- The lower leg of a walking robot: it joins two knee brackets to the ankle servo.
- Datum: the point on its front face level with the upper knee pivot; distances run down the leg.
- Two nylon brackets sit on the front face, centred at 0 and 50 mm and 25 mm long. Each has four M2 screws on a 16 × 16 mm square and two 2 mm spring pins on the centreline, 8 mm either side of its middle.
- The ankle servo's frame sits on the same face, centred at 159.5 mm, with four M2.5 screws on a 16 × 16 mm square.
- Cables run down the front. Two sensor plugs are taped to the back near the lower end. At the ankle's limit the foot swings up behind that end: its frame comes up to 174.2 mm, and the shoe's heel to about 19 mm behind the front face. The rest of the back is free.
- The ankle can put 2.3 N m into the lower end, and the foot's angle must stay true under it.
- One a year.

Stiffness decides this piece. Between the lower bracket's screws and the ankle frame's lie 93.5 mm. Flat 28.6 × 2 mm strip would twist the foot by 2,300 × 93.5 / (69,000 × 19) = 0.16 rad, about 9°. An angle with a 15.9 mm short leg is some 58 times as stiff, even though it bends askew, and gives about 0.2°. Stress in the section through the holes is only about 22 MPa.

So it is 6063-T6 angle, 28.6 × 15.9 × 2 mm, sawn to 185.5 mm and drilled. The short leg runs along one edge and points backward, which leaves the front face flat for brackets, servo frame and cables.

The top end is flush with the upper bracket, 12.5 mm above the datum. The bottom ends at 173 mm, 5.5 mm past the last screws and 1.2 mm short of the foot's frame at the ankle's limit; the short leg then clears the shoe's heel by about 3 mm. The pin holes are 2.0 mm, so the spring pins grip and hold the two knee axes parallel.

The part in FreeCAD (millimetres):

```python
"""Right shin."""

import FreeCAD as App
import Part
from FreeCAD import Vector

knee_pitch = 50                 # between the shin's two pivots
shin_length = 176               # upper knee pivot to ankle
clear = {2: 2.2, 2.5: 2.7, 3: 3.2, 4: 4.5, 5: 5.5}
dowel_d = 2
grid = 8                        # hole pitch of the servo brackets
square = [(x, y) for x in (-grid, grid) for y in (-grid, grid)]
dowel_pair = [(0, -grid), (0, grid)]
side_z = (8, 25)
frame_along = sum(side_z) / 2
u_depth = 25
bar_width, bar_t, angle_leg = 28.575, 2, 15.875               # stock 1 1/8 in strip and 1 1/8 x 5/8 in angle
shin_top, shin_end = u_depth / 2, shin_length - 3
shin_dowels = [(x, y + at) for at in (0, knee_pitch) for x, y in dowel_pair]
shin_holes = [(x, y + at) for at in (0, knee_pitch) for x, y in square]
ankle_holes = [(x, y + shin_length - frame_along) for x, y in square]


def make_bar(start, end, holes, flange=0):
    """Strip along y, from z = 0 to its thickness. With flange 1 or -1 it is an angle whose short leg stands up on that side."""
    bar = Part.makeBox(bar_width, end - start, bar_t, Vector(-bar_width / 2, start, 0))
    if flange:
        x = flange * (bar_width - bar_t) / 2 - bar_t / 2
        leg = Part.makeBox(bar_t, end - start, angle_leg, Vector(x, start, 0))
        bar = bar.fuse(leg).removeSplitter()
    drills = [Part.makeCylinder(d / 2, bar_t + 2, Vector(x, y, -1))
              for d, points in holes.items() for x, y in points]
    return bar.cut(drills)


side = 1

result = make_bar(-shin_top, shin_end, {clear[2]: shin_holes, clear[2.5]: ankle_holes, dowel_d: shin_dowels}, flange=-side)
Part.show(result)
```
